A robot's left hand holds one side of a food pan. An ultrasonic sensor must look ahead from under the pan, and this part carries it from the hand.

Datum: the middle of a flat lug, 22 x 60 mm, facing down under the hand.
- The lug has two M4 threads, 3 mm inboard, 20 mm ahead and 20 mm behind.
- The sensor's middle lies 132 mm inboard and 143 mm ahead, looking straight forward, as high as possible.
- The pan's flat underside is 2.3 mm above the lug's face.
- The sensor has two 16 mm cans, 30 mm apart and set level, and a board behind them, 22 mm high, with screws 56 mm apart.
- Its 3 mm lead goes back to a point 7 mm outboard and 40 mm behind.
- Drips run off the pan. A hand wiping it may press down with 20 N.
- 60 a year.

The top is one flat plane level with the lug's face, which leaves 2.3 mm under the pan and gives the printer a bed face. Printed upside down on it, the layers run along the arm, so bending doesn't pull them apart. PETG is tough and stands wet cleaning.

The arm is 22 mm wide like the lug and 14 mm thick. 20 N at the sensor, 123 mm ahead of the front screw, is 2.5 N m. At that screw's hole this makes about 5 MPa, plus some twist.

At its end a block 70 mm wide and 25 mm high has two 16.6 mm holes for the cans and 2.3 mm pilots for tapping screws. A 2 mm roof reaches 30 mm back from the front face and keeps drips off the board. The lead lies in a groove underneath, 3.4 mm wide and 6 mm deep. The groove is 0.4 mm wider than the lead and open below, so the lead is bedded there in neutral-cure silicone sealant along the whole groove; without it, it would drop out and hang down.

The model, in CadQuery:

```python
"""Left sonar boom. The origin is the arm's elbow, 16 outboard of the middle of the lug's face, 245 behind it and 23 above it; x runs outboard, y rearward, z up. It hangs under the hand, clear of the pan, and holds a sonar under the pan's front; a roof keeps drips off, and the lead is bedded in a groove."""

import math

import cadquery as cq

THIN = 1.52
CLEAR = {3: 3.4, 4: 4.5, 5: 5.5, 6: 6.6, 8: 9, 10: 10.5}
PILOT = 2.3  # for a 2.9 tapping screw in plastic
BODY_T = THIN
SONAR_PITCH = 30
SONAR_HOLE = 16.6
SONAR_MOUNT, SONAR_SCREW_Y = (30, 70, 9), 28
SHOULDER_Z = 750
ARM_X = 298
ELBOW = (-282, 10)
RIM_Z = 800
PAN_DEPTH = 60
HAND_LUG, HAND_LUG_AT, BOOM_SCREWS = (22, 60), (-16, -245), ((-19, -225), (-19, -265))  # under the palm, from the elbow
PAN_SONAR_AT, BOOM_GAP, BOOM_T, BOOM_H, BOOM_ROOF = (150, -670), 3, 14, 25, (30, 2)  # x, y of each sonar under the pan, which hides it
BOOM_PATH, BOOM_GROOVE, GROOVE = ((-104, -372), (-16, -277)), ((-120, -350), (-78, -350), (-9, -278), (-9, -205)), (3.4, 6)  # from the elbow; width, depth


def strip(z, path, width, radius):
    """Outline at height z of a square-ended strip along a path, whose corners are rounded to the radius."""
    points = [cq.Vector(*p) for p in path]
    ways = [(b - a).normalized() for a, b in zip(points, points[1:])]
    ends = [points[0]]  # of the straight runs, two for each
    for p, a, b in zip(points[1:], ways, ways[1:]):
        setback = radius * math.tan(a.getAngle(b) / 2)
        ends += [p - a * setback, p + b * setback]
    ends.append(points[-1])

    across = [cq.Vector(-ways[i // 2].y, ways[i // 2].x, 0) * (width / 2) for i in range(len(ends))]
    left = [(p + n).toTuple()[:2] for p, n in zip(ends, across)]
    right = [(p - n).toTuple()[:2] for p, n in zip(ends, across)][::-1]

    outline = cq.Workplane("XY", origin=(0, 0, z)).moveTo(*right[-1])
    for side in (left, right):
        for i, p in enumerate(side):
            if i > 0 and i % 2 == 0:
                outline = outline.tangentArcPoint(p, relative=False)
            else:
                outline = outline.lineTo(*p)
    return outline.close()


BOOM_TOP = RIM_Z - PAN_DEPTH - BOOM_GAP - SHOULDER_Z - ELBOW[1]  # from the elbow, as is the sonar's face
BOOM_EYE = cq.Vector(PAN_SONAR_AT[0] - ARM_X, PAN_SONAR_AT[1] - ELBOW[0], BOOM_TOP - (BOOM_H + BOOM_ROOF[1]) / 2)

path = ((BOOM_PATH[0][0], BOOM_EYE.y), *BOOM_PATH, (HAND_LUG_AT[0], HAND_LUG_AT[1] + HAND_LUG[1] / 2))
boom = strip(BOOM_TOP, path, HAND_LUG[0], HAND_LUG[0]).extrude(-BOOM_T)
for length, height in ((SONAR_MOUNT[2] + BODY_T, BOOM_H), BOOM_ROOF):
    boom = boom.union(
        cq.Workplane("XY", origin=(BOOM_EYE.x, BOOM_EYE.y, BOOM_TOP - height))
        .box(SONAR_MOUNT[1], length, height, centered=(True, False, False))
    )
boom = boom.edges("|Z and <Y").edges("<X or >X").fillet(3)

boom = boom.cut(strip(BOOM_TOP - BOOM_T, BOOM_GROOVE, GROOVE[0], 10).extrude(GROOVE[1]))
for d, x in ((SONAR_HOLE, SONAR_PITCH / 2), (PILOT, SONAR_SCREW_Y)):
    boom = boom.cut(
        cq.Workplane("XZ", origin=BOOM_EYE.toTuple())
        .pushPoints([(x, 0), (-x, 0)])
        .circle(d / 2)
        .extrude(-12)
    )
boom = boom.cut(
    cq.Workplane("XY", origin=(0, 0, BOOM_TOP))
    .pushPoints(BOOM_SCREWS)
    .circle(CLEAR[4] / 2)
    .extrude(-BOOM_H)
)

result = boom
```
